We need the lid that covers a watertight socket outdoors, 20,000 a year. Measure from the socket's rim, lid shut, positive towards the housing.

The hinge pin is 4 mm, 51.5 above the axis at +23.5, between ears at least 28.6 apart. Open by 105°, the lid must stop on two housing pads, which lie 37.6 above the axis at +37. A hand may then push 50 N on its edge, 106 from the pin.

A locking ring turns freely on the front: hole 66.9, from −13.5 to −6.5. It snaps on from the front and presses the lid inwards. Its two lugs, inside radius 44 and 24° long, must pass the lid's edge, starting at 24° and 204° clockwise from the top. A gasket, 66.2 inside, 85 outside and 2 thick, lies at −2.7. Between the hinge knuckles comes a spring 11.5 across and 17.2 long, with a 1.4 mm leg along the arm.

The lid carries a seal, a snap fit and a hinge, which one injection moulding can combine. PA6 V0 takes knocks and is safe near live contacts.

A 66 mm hub carries the ring with 0.45 of play all round, since nylon swells when wet. Its 68 mm snap bead holds the ring. The flange behind, 94.4 across and 3.8 thick, takes the ring's pressure, and two notches in its edge let the lugs pass. A shoulder at the back centres the gasket. The domed front is about 3 thick.

The arm is 28.2 wide, at least 0.2 clear of each ear, and about 5.5 thick in front of the spring. A pad thickens the flange at its root. It ends in two knuckles with room for the spring between them and a groove for its leg.

Heels stand 18 from the pin. When they land, their lever along the housing is 13.5, so 50 N at 106 puts 393 N on the two together. The arm's strength is to be tested.

The part in FreeCAD (millimetres):

```python
"""Lid disc."""

import FreeCAD as App
import Part
from FreeCAD import Vector
from math import asin, cos, degrees, radians, sin, tan

DRAFT = 0.5
WALL = 3
PLAY = 0.25
HINGE_X = 51.5
HINGE_Z = 23.5
PIN_D = 4
EAR_IN = 14.3
EAR_OUT = 18.5
HEEL_SEAT = 37.6
LID_MOST = 105
RING_TOP = -13.5
RING_RIM = 11.5
DOME_R, DOME_RISE = 34, 2
HUB_R = 33
GASKET_SEAT = -2.7
DISC_R, DISC_TOP, BEAD_Z = 47.2, GASKET_SEAT - 3.8, RING_TOP - PLAY
LUG_R = 44
LUG_AT = 24
LUG_ARC = 24
ARM_HALF, ARM_IN, ARM_OUT, KNUCKLE_IN, KNUCKLE_R, HEEL, HEEL_R = EAR_IN - 0.2, 41.6, 47, 9.3, 5.5, 18, 2
SPRING_WIRE = 1.4
COIL_R = 5.05
LID_LEG = 16
LEG_SEAT = HINGE_X - COIL_R - SPRING_WIRE / 2


def polar(radius, angle):
    return radius * cos(radians(angle)), radius * sin(radians(angle))


def upright(x, z):
    """A point on the XZ plane."""
    return Vector(x, 0, z)


def turned(*points):
    """Revolves an outline of (radius, z) corners; a point in a list is the middle of an arc."""
    edges = []
    for a, b, c in zip(points, points[1:] + points[:1], points[2:] + points[:2]):
        if isinstance(b, list):
            edges.append(Part.Arc(upright(*a), upright(*b), upright(*c)).toShape())
        elif not isinstance(a, list):
            edges.append(Part.LineSegment(upright(*a), upright(*b)).toShape())
    return Part.Face(Part.Wire(edges)).revolve(Vector(0, 0, 0), Vector(0, 0, 1), 360)


def drafted(outline, way, draft=DRAFT):
    """Extrudes a closed wire along a vector; it narrows with a positive draft."""
    end = outline.makeOffset2D(-way.Length * tan(radians(draft)), join=2).Wires[0]
    return Part.makeLoft([outline, end.translated(way)], True, True)


def drafted_both(outline, amount):
    """Extrudes a wire on the XZ plane to both sides, narrowing each way."""
    return drafted(outline, Vector(0, amount, 0)).fuse(drafted(outline, Vector(0, -amount, 0)))


def spring_room():
    """The way between the lid's knuckles, with a step for the coils and a groove that seats the spring's leg."""
    rooms = []
    for x, y, z, width in ((ARM_OUT, 0, GASKET_SEAT, 2 * KNUCKLE_IN - 0.2), (LEG_SEAT - 0.2, 0, RING_RIM + WALL, 2 * KNUCKLE_IN - 0.4),
                           (LEG_SEAT, 1.8 - KNUCKLE_IN, HINGE_Z - LID_LEG - 2, 2.6)):
        x1, y0, y1 = x + HINGE_X / 2, y - width / 2, y + width / 2
        outline = Part.makePolygon([Vector(x, y0, z), Vector(x1, y0, z), Vector(x1, y1, z), Vector(x, y1, z), Vector(x, y0, z)])
        rooms.append(drafted(outline, Vector(0, 0, 4 * HINGE_Z), -DRAFT))
    return rooms[0].multiFuse(rooms[1:])


crown_z = BEAD_Z - 1.2 - DOME_RISE
# The heels lie on their seats when the lid is fully open
drop = HINGE_X - HEEL_SEAT - HEEL_R
pivot, heel_angle = upright(HINGE_X, HINGE_Z), 90 + degrees(asin(drop / HEEL)) - LID_MOST

# Pad that thickens the flange at the arm's root
corners = [upright(HUB_R + 3, DISC_TOP + 0.5), upright(HUB_R + 4.5, DISC_TOP - 1),
           upright(ARM_IN + 0.2, DISC_TOP - 1), upright(ARM_IN + 2.5, DISC_TOP + 0.5)]
pad = drafted_both(Part.makePolygon(corners + corners[:1]), 2 * ARM_HALF)
pad = pad.common(Part.makeCylinder(DISC_R - 0.5, -BEAD_Z, Vector(0, 0, BEAD_Z)))

# Dome with its snap bead, hub, flange and the gasket's shoulder
disc = turned((0, crown_z), (1, crown_z), [DOME_R / 2, crown_z + DOME_RISE / 4], (DOME_R - 1, BEAD_Z - 1.2), [DOME_R - 0.3, BEAD_Z - 0.8], (DOME_R, BEAD_Z),
              (HUB_R, BEAD_Z), (HUB_R, DISC_TOP), (DISC_R, DISC_TOP + 0.3), (DISC_R, GASKET_SEAT), (HUB_R, GASKET_SEAT), (HUB_R, 1),
              (HUB_R - 2.2, 1), (HUB_R - 2.8, BEAD_Z + 1.5), [DOME_R / 2, crown_z + DOME_RISE / 4 + WALL], (1, crown_z + WALL), (0, crown_z + WALL))
disc = disc.fuse(pad).removeSplitter()

# Notches that let the bayonet lugs pass
notch_height = GASKET_SEAT - BEAD_Z
for start in (LUG_AT - 2, LUG_AT + 178):
    corners = [Vector(*polar(radius, angle), BEAD_Z) for radius, angle in (
        (LUG_R - 2, start + 2), (2 * DISC_R, start - 25), (2 * DISC_R, start + LUG_ARC + 29), (LUG_R - 2, start + LUG_ARC + 2))]
    notch = Part.Face(Part.makePolygon(corners + corners[:1])).extrude(Vector(0, 0, notch_height))
    notch = notch.cut(Part.makeCylinder(LUG_R - 0.4, notch_height, Vector(0, 0, BEAD_Z)))
    disc = disc.cut(notch)

# Arm, and two knuckles with the spring's room between them
heel_centre = pivot + upright(*polar(HEEL, heel_angle))
heel = Part.Arc(*[heel_centre + upright(*polar(HEEL_R, heel_angle + turn)) for turn in (-75, 0, 75)])
knuckle = Part.Arc(*[pivot + upright(*polar(KNUCKLE_R, heel_angle + turn)) for turn in (82, 89.5, 97)])
back = Part.makePolygon([knuckle.EndPoint, upright(ARM_IN + 0.3, HINGE_Z), upright(ARM_IN, DISC_TOP + 1), upright(ARM_OUT + 0.1, DISC_TOP + 1),
                         upright(ARM_OUT + 0.1, RING_RIM + 1), pivot + upright(*polar(KNUCKLE_R, heel_angle - 80)), heel.StartPoint])
outline = Part.Wire([heel.toShape(), Part.LineSegment(heel.EndPoint, knuckle.StartPoint).toShape(), knuckle.toShape()] + back.Edges)
arm = drafted_both(outline, ARM_HALF).cut(spring_room())

pin = Part.makeCylinder(PIN_D / 2 + 0.1, 2 * EAR_OUT, Vector(HINGE_X, -EAR_OUT, HINGE_Z), Vector(0, 1, 0))

result = disc.fuse(arm).cut(pin).removeSplitter()
Part.show(result)
```
